- Guides the foot of a robot's curved compartment door, which hangs from an arm at its top.
- Datum: the door's axis, on top of the shelf plate. Angles run from the front, positive toward the opening side.
- Door leaf: PC-ABS, 3 mm thick, outer radius 200 mm, lower edge 5 mm above the shelf. It covers ±53 degrees when shut and turns 100 degrees to open.
- The axis and the track's fixings may be 0.95 mm out of line.
- Shelf plate: M4 threads at radius 210, at -45, 0, 45, 115 and 145 degrees.
- The compartment's liner stands inside, with its wall at radius 192.
- Load: a guest's push of 100 N on the leaf's foot.
- It runs dry, among crumbs and spilled drinks.
- 3,000 needed a year.

The leaf's foot travels from -53 to 153 degrees, so the track is one arc from -56 to 156. Acetal slides dry on the leaf, and one moulding gives groove and screw lugs together.

The groove runs from radius 195.8 to 201.2 mm. That leaves 1.2 mm on each side of the leaf, more than the 0.95 mm by which axis and track may differ, so that error alone cannot bind the door. A floor 3 mm thick leaves 2 mm under the leaf. The walls stand 11 mm high and overlap it by 6.

A push of 100 N at the top of a wall, spread over 50 mm, bends its 2.2 mm foot with about 20 MPa; acetal yields near 65. The groove's corners have a 1.5 mm radius.

The five lugs lie outside the groove, because the inner wall passes the liner by only 1.6 mm.

The part in FreeCAD (millimetres):

```python
"""Door track."""

import math
import FreeCAD as App
import Part
from FreeCAD import Vector

WALL = 3
COVE, THIN_COVE = WALL / 2, 1  # the radii of the mouldings' inside corners
CLEAR = {2: 2.4, 3: 3.4, 4: 4.5, 6: 6.6, 10: 10.5}  # clearance holes, ISO 273
DOOR_Y = -12
DOOR_R = 200
Z_AXIS = Vector(0, 0, 1)


def holes(piece, d, places, z=0, depth=40):
    return piece.cut([Part.makeCylinder(d / 2, depth, Vector(x, y, z - depth / 2)) for x, y in places])


def roots(piece, height, r):
    """The round inside corners, of a radius over r, where walls stand on a piece's level faces at this height."""
    return [e for e in piece.Edges
            if isinstance(e.Curve, Part.Circle) and e.Curve.Radius > r
            and all(abs(v.Z - height) < 0.01 for v in e.Vertexes)]


def round_door(r, angle):
    """A place at an angle round the door's axis, from the front toward +x."""
    return r * math.sin(math.radians(angle)), DOOR_Y - r * math.cos(math.radians(angle))


TRACK_FROM, TRACK_TO, TRACK_H, TRACK_WALL, TRACK_PLAY = -56, 156, 11, 2.2, 1.2  # spindle and track stand within 0.95 of each other
TRACK_SCREWS = [round_door(210, angle) for angle in (-45, 0, 45, 115, 145)]

inner, outer, lean = DOOR_R - WALL - TRACK_PLAY, DOOR_R + TRACK_PLAY, 0.15
points = [(inner - TRACK_WALL, 0), (outer + TRACK_WALL, 0), (outer + TRACK_WALL - lean, TRACK_H), (outer + lean, TRACK_H), (outer, WALL),
          (inner, WALL), (inner - lean, TRACK_H), (inner - TRACK_WALL + lean, TRACK_H)]
section = Part.Face(Part.makePolygon([Vector(x, 0, z) for x, z in points + points[:1]]))
section.rotate(Vector(0, 0, 0), Z_AXIS, TRACK_FROM - 90)
track = section.revolve(Vector(0, 0, 0), Z_AXIS, TRACK_TO - TRACK_FROM)
track = track.makeFillet(COVE, roots(track, WALL, inner - 1))

lugs = [Vector(x, y - DOOR_Y, 0) for x, y in TRACK_SCREWS]
tabs = []
for lug in lugs:
    out = lug / lug.Length
    side = Z_AXIS.cross(out) * 6
    root = out * (outer + 1)  # within the track's outer wall
    outline = Part.Wire([
        Part.LineSegment(root - side, lug - side).toShape(),
        Part.Arc(lug - side, lug + out * 6, lug + side).toShape(),
        Part.LineSegment(lug + side, root + side).toShape(),
        Part.LineSegment(root + side, root - side).toShape(),
    ])
    tabs.append(Part.Face(outline).extrude(Vector(0, 0, WALL)))
track = track.fuse(tabs).removeSplitter()
track = holes(track, CLEAR[4], [(lug.x, lug.y) for lug in lugs])
track = track.makeFillet(THIN_COVE, roots(track, WALL, outer))

result = track
Part.show(result)
```
